The drum of a small music box is a steel tube wrapped from strip, 13.2 mm outside with a 0.3 mm wall and an open lengthwise seam of 0.04 mm. Its front end needs a cap that closes the seam and runs on a fixed steel pivot.

Distances are from the drum's front end, along the axis.

- **Pivot:** a 1.94 mm pin from 0.9 mm outside to 1.4 mm inside. From 0.9 mm outside, it widens outward as a 90 degree cone to 3 mm. The cone takes the drum's forward thrust, with about 0.03 mm of play.
- **Comb:** its tips stand 7.0 mm from the axis and begin 2.1 mm inside the end. They may be set 0.35 mm nearer.
- **Bedplate lug:** 3.6 mm outside.

The drum turns at about 5 rpm under forces below 1 N, greased, at 10 to 40 °C. Output is 100,000 a year.

Acetal runs well on steel and springs enough for a press fit, and at this volume it is moulded.

A collar of 14.8 mm outside diameter is pressed over the drum. Its bore is 13.12 mm, 0.08 mm under the drum, so it squeezes the seam shut and needs no glue. A 0.2 mm chamfer starts the fit. The collar is 1.5 mm long: it stands higher than the comb's tips, so it has to end before them. That leaves 0.6 mm, or 0.25 mm with the comb set as near as it goes.

The 1.2 mm web has a 4.2 mm hub that runs on inside the drum, so the 2.0 mm bore is 2.7 mm long in all and guides the pin over most of its length. A 90 degree countersink, 2.6 mm at the outer face, bears on the pivot's cone and centres the drum as it takes thrust.

CAD program (FreeCAD, mm):

```python
"""Front cap."""

import FreeCAD as App
import Part
from FreeCAD import Vector

EDGE_BREAK = 0.2
DRUM_D = 13.2
COLLAR_D = 14.8
COLLAR_L = 1.5
SOCKET_GRIP = 0.08
CAP_WEB = 1.2
HUB_D = 4.2
BLEND = 0.4
PIVOT_BORE, PIVOT_SEAT = 2, 2.6


def circles(shape, diameter, z):
    """The circular edges of a shape with this diameter at this height."""
    return [
        e
        for e in shape.Edges
        if isinstance(e.Curve, Part.Circle)
        and abs(e.Curve.Radius - diameter / 2) < 1e-5
        and abs(e.Curve.Center.z - z) < 1e-5
    ]


def socket(web):
    """The cap before it is bored: a web with a hub, and a collar that is pressed over the drum's end and shuts its seam."""
    socket_d = DRUM_D - SOCKET_GRIP
    collar = Part.makeCylinder(COLLAR_D / 2, COLLAR_L).cut(Part.makeCylinder(socket_d / 2, COLLAR_L))
    hub = Part.makeCylinder(HUB_D / 2, COLLAR_L)
    disc = Part.makeCylinder(COLLAR_D / 2, web, Vector(0, 0, -web))
    cap = disc.fuse(collar).fuse(hub).removeSplitter()
    cap = cap.makeChamfer(EDGE_BREAK, circles(cap, socket_d, COLLAR_L))
    return cap.makeFillet(BLEND, circles(cap, HUB_D, 0))


bottom = Vector(0, 0, -CAP_WEB)
bore = Part.makeCylinder(PIVOT_BORE / 2, CAP_WEB + COLLAR_L, bottom)
seat = Part.makeCone(PIVOT_SEAT / 2, 0, PIVOT_SEAT / 2, bottom)  # 90 degree countersink

result = socket(CAP_WEB).cut(bore).cut(seat)
Part.show(result)
```
